Under a scrubbing deck with three brushes, this piece keeps the spray off the drive belt above them; from the middle spindle the outer two stand 112 mm ahead and 210 mm to each side, and each turns a 72 mm boss that passes through the piece. Turning brush claws reach up to 44 mm above the floor and the belt's tension roller reaches down to 49.5 mm, the deck's rim closes the outside at 119 mm round the three spindle axes, and an 8.5 mm water nozzle comes down 187 mm ahead and 45 mm left of the middle spindle. Five M5 posts end 48 mm above the floor, at 112 mm ahead and 300 mm to each side, 213 mm ahead and 68 mm to each side, and 90 mm behind on the centreline; it is wetted with detergent every night, and 200 are needed a year.

Only 5.5 mm of height is free between the brush claws and the tension roller, so the guard has to be a flat sheet. At 2 mm thick, with its top against the posts at 48 mm, it clears the claws by 2 mm and the roller by 1.5 mm.

Stainless 304 stands the detergent without a coating that the spray could wear off. A laser cuts the outline and all the holes in one go, with no tool to pay for.

The outline runs 118 mm round the three spindles, 1 mm inside the deck's rim, so little water gets past the edge. The holes for the bosses are 75 mm, which leaves 1.5 mm all round a turning boss. The nozzle has a 12 mm hole. Five 5.5 mm holes take the screws.

The part in build123d (millimetres):

```python
"""Belt guard. Keeps the splash of the brushes off the belt. x runs rearward, left is -y and z = 0 is the floor; the middle spindle stands at x = -165, y = 0."""

from build123d import *

CLEAR = {3: 3.4, 4: 4.5, 5: 5.5, 6: 6.6, 8: 9}
BRUSH_X = -277
BRUSH_Y = 210
STAGGER = 112
SPINDLES = [Pos(BRUSH_X, -BRUSH_Y), Pos(BRUSH_X, BRUSH_Y), Pos(BRUSH_X + STAGGER, 0)]
DECK_Z = 86
DECK_T = 8
DECK_R = 119
GUARD_Z = 48
GUARD_T = 2
PULLEY_BOSS = 72
GUARD_POSTS = [Pos(x, y, DECK_Z - DECK_T) for x, y in ((BRUSH_X, -300), (BRUSH_X, 300), (-378, -68), (-378, 68), (-75, 0))]
NOZZLE = Pos(-352, -45, DECK_Z)


def rod(d, z0, z1, place=Location()):
    return place * Solid.make_cylinder(d / 2, z1 - z0, Plane((0, 0, z0)))


def hull(centres, r):
    """The flat face round circles of radius r at three or more centres."""
    with BuildSketch() as face:
        Polygon(*centres, align=None)
        offset(amount=r)
    shape = face.face()
    return shape if shape.normal_at().Z > 0 else -shape


CENTRES = [(place.position.X, place.position.Y) for place in SPINDLES]

with BuildPart() as guard:
    extrude(Pos(0, 0, GUARD_Z) * hull(CENTRES, DECK_R - 1), -GUARD_T)
    add([rod(d, 0, DECK_Z, Pos(place.position.X, place.position.Y)) for d, where in ((PULLEY_BOSS + 3, SPINDLES), (12, [NOZZLE]), (CLEAR[5], GUARD_POSTS)) for place in where], mode=Mode.SUBTRACT)

result = guard.part
```
